This skin covers the right side of an indoor mobile robot from 39 to 378 mm above the floor. Coordinates are out from the middle plane, forward of the wheel axle, and up. The front and rear skins end at (230, ±202) at height 39, (234, ±232) at 195 and (227, ±187) at 369, and tuck behind this one. The drive wheel reaches out to 233. A laser scans at height 195 and needs a free slot from 173 to 213, forward of 121. A 200 mm light disc sits above the axle, centred at height 195, its plug 78 above centre. A separate hatch covers the rear top corner above 324, up to about 85 behind the axle. Steel magnet seats follow the skin at ±155 and ±185 (height 133) and at −94, 94 and 165 (height 296). It comes off by hand. 600 a year.

A large, shallow shell at 600 a year suits thermoforming: 3 mm ABS over one mould, trimmed on a router and painted.

The side bows outward both along and up, which stiffens the thin sheet. Its half width is 248 mm at mid-height. Both ends are bevelled inward over 14 mm, so they close over the neighbouring skins with a 1 mm seam.

The light disc lies in a flat-floored dish 201 mm across, with a 7 degree rim that the sheet can follow without thinning much. The dish floor's inside is at 238 mm, which leaves 5 mm to the wheel. An 18 mm hole passes the light's plug. A shallow groove 28 mm high leads from the dish to the laser slot.

The router cuts the slot, the hatch's outline and a small notch at each lower corner. The top edge rolls inward, which stiffens it.

The model, in CadQuery:

```python
"""Right side skin."""

import math
import cadquery as cq

SKIN, SEAM = 3, 1
SKIN_LOW, WAIST, SHOULDER, SKIN_TOP, SEAM_Z = 39, 195, 369, 378, 324
SIDE_X, SIDE_R = (243, 248, 239), 3600  # half width, and the bow of the sides
EDGE_Y, EDGE_BEVEL, EDGE_DROP = (201, 231, 186), 14, 3  # half length of a side skin, and the bevel along both its ends
TAIL_Y = (344, 349, 341)
RIM = ((0, 0, 1), (4, 1.2, 1.12), (7.5, 3.6, 1.34), (11, 7.6, 1.6))  # the rolled-in top edge: rise, inset, and the wall's width in walls
SLOT_LOW = 173
SLOT_HIGH = 213
SLOT_END = 121
HATCH_Y, HATCH_SLANT, HATCH_R = -85, 24, 22
DISH_D, DISH_X, DISH_SLOPE, GROOVE_H = 201, 241, 7, 28  # the dish's wide, shallow rim blends the light disc into the side
CORNER_NOTCH = (14, 6)  # at both lower corners of a side skin
RING_PLUG_R = 78
RING_PLUG_D = 18
SIDES = (1, -1)


def swell(sizes, z):
    """A size at height z, on the parabola through its three values."""
    heights = (SKIN_LOW, WAIST, SHOULDER)
    return sum(s * math.prod((z - o) / (h - o) for o in heights if o != h) for s, h in zip(sizes, heights))


def side_x(y, z):
    return swell(SIDE_X, z) - SIDE_R + math.sqrt(SIDE_R**2 - y * y)


def side_outline(z, inset, rise=0):
    edge, past, far, back = swell(EDGE_Y, z), 5, 250, 170
    y = edge - EDGE_BEVEL
    x, slope = side_x(y, z) - inset, (side_x(y, z) - side_x(edge, z) + EDGE_DROP) / EDGE_BEVEL
    foot = x - slope * (EDGE_BEVEL + past)
    half = [(foot, edge + past), (foot, far), (back, far)]
    return (
        cq.Workplane("XY", origin=(0, 0, z + rise))
        .moveTo(x, -y)
        .threePointArc((side_x(0, z) - inset, 0), (x, y))
        .polyline(half + [(u, -v) for u, v in half[::-1]], includeCurrent=True)
        .close()
        .val()
    )


def hull(wall=0.0):
    """The solid body behind a skin, less a wall."""
    low, (rise, inset, wide), past = SKIN_LOW - 20, RIM[-1], 14
    side = cq.Solid.makeLoft([side_outline(low + (SHOULDER - low) * k / 4, wall) for k in range(5)])
    rim = cq.Solid.makeLoft([side_outline(SHOULDER, i + wall * w, r) for r, i, w in RIM])
    top = cq.Solid.makeLoft([side_outline(SHOULDER, inset + wall * wide + more, rise + more) for more in (0, past)])  # runs on past the trimmed edge
    return cq.Workplane(obj=side).union(cq.Workplane(obj=rim)).union(cq.Workplane(obj=top))


def side_hull(wall=0.0):
    """With the dish for the light disc, and the groove that leads to the laser slot."""
    flare, step = 12, wall * math.tan(math.radians(DISH_SLOPE / 2))
    radius = DISH_D / 2 + step
    dish = (
        cq.Workplane("XY", origin=(DISH_X - wall, 0, WAIST))
        .polyline([(0, 0), (0, radius), (flare, radius + flare / math.tan(math.radians(DISH_SLOPE))), (flare, 0)])
        .close()
        .revolve(360, (0, 0, 0), (1, 0, 0))
    )
    half = GROOVE_H / 2 + wall * math.tan(math.pi / 8)
    groove = (
        cq.Workplane("XZ", origin=(0, DISH_D / 4, 0))
        .polyline([(DISH_X - wall + dx, WAIST + s * (half + dx)) for dx, s in ((0, 1), (0, -1), (flare, -1), (flare, 1))])
        .close()
        .extrude(-EDGE_Y[1])
    )
    return hull(wall).cut(dish).cut(groove)


def side_view(depth):
    """A side skin with its hatch, as seen along x."""
    low, waist, top = [(swell(EDGE_Y, z), z) for z in (SKIN_LOW, WAIST, SKIN_TOP)]
    return (
        cq.Workplane("YZ")
        .moveTo(-low[0], low[1])
        .threePointArc((-waist[0], waist[1]), (-top[0], top[1]))
        .lineTo(*top)
        .threePointArc(waist, low)
        .close()
        .extrude(depth)
    )


def hatch_view(grow, depth):
    far, low, high = -EDGE_Y[1] - 20, SEAM_Z - grow, SKIN_TOP + 10
    return (
        cq.Workplane("YZ")
        .polyline([(far, low), (HATCH_Y - HATCH_SLANT + grow, low), (HATCH_Y + 4 + grow, high), (far, high)])
        .close()
        .extrude(depth)
        .edges("|X").edges("<Z").edges(">Y")
        .fillet(HATCH_R + grow)
    )


def side_skin_view(depth):
    slot = (
        cq.Workplane("YZ")
        .center(SLOT_END + 100, (SLOT_LOW + SLOT_HIGH) / 2)
        .rect(200, SLOT_HIGH - SLOT_LOW)
        .extrude(depth)
        .edges("|X")
        .fillet(4)
    )
    notches = (
        cq.Workplane("YZ")
        .pushPoints([(s * EDGE_Y[0], SKIN_LOW) for s in SIDES])
        .rect(2 * CORNER_NOTCH[0], 2 * CORNER_NOTCH[1])
        .extrude(depth)
        .edges("|X")
        .fillet(4)
    )
    plug = cq.Workplane("YZ").center(0, WAIST + RING_PLUG_R).circle(RING_PLUG_D / 2).extrude(depth)
    return side_view(depth).cut(hatch_view(SEAM / 2, depth)).cut(slot).cut(notches).cut(plug)


def make_right_side_skin():
    """A formed shell, trimmed to its view."""
    return side_skin_view(TAIL_Y[1] + 10).intersect(side_hull()).cut(side_hull(SKIN))


result = make_right_side_skin()
```
